An upright panel of 3 mm sheet carries two stop buttons, 42 and 78 mm above its foot. Hit hard, it would fold back. Prop it against the aluminium post behind.

The panel's rear face and the post's front face are parallel and 52 mm apart. The panel has a 6.6 mm hole 102 mm above its foot. Opposite it, the post has a vertical slot 8.2 mm wide with an M6 nut inside, and an M6 × 65 screw joins the two. A slap on a button is 300 N. The prop must be loose-fitting enough to assemble by hand, and stand damp. We need five a year.

The screw already spans the gap, so the prop need only be a tube round it, in compression. I take 14 mm 6063-T6 tube with a 3 mm wall, sawn to 52 mm and tumbled.

Its 8 mm bore drops easily over the M6 screw. The outside is set by the post's slot: 14 mm leaves 2.9 mm of tube on each side of the 8.2 mm gap, so the end can't slip in.

A slap on the upper button loads the prop with 300 × 78 / 102 = 229 N. The parts of the end that bear beside the slot measure about 46 mm², so the slap adds 5 MPa.

The screw's own pull presses much harder. Tightened to 4 N m, it clamps the tube with about 4 / (0.2 × 0.006) = 3,330 N. With the slap that makes 3,560 N, or 77 MPa, and 6063-T6 yields at about 170 MPa. The 10 N m usual for an M6 screw would give about 180 MPa and crush the end, so tighten this one to 4 N m only.

The ends stay plain and square, because they set the panel upright.

The part in build123d (millimetres):

```python
"""Stop strut."""

from build123d import *

PROFILE = 40
TOWER_X = 190
SHELF_POST_Y = 330
STOP_AT = (-TOWER_X, 255)
STOP_T = 3
STOP_STRUT = (14, 3)
CUT = Mode.SUBTRACT


def cut_tube(d, wall, length):
    with BuildPart() as tube:
        with BuildSketch():
            Circle(d / 2)
            Circle(d / 2 - wall, mode=CUT)
        extrude(amount=length)
    return tube.part


STOP_STRUT_L = SHELF_POST_Y - PROFILE / 2 - STOP_AT[1] - STOP_T

result = cut_tube(*STOP_STRUT, STOP_STRUT_L)
```
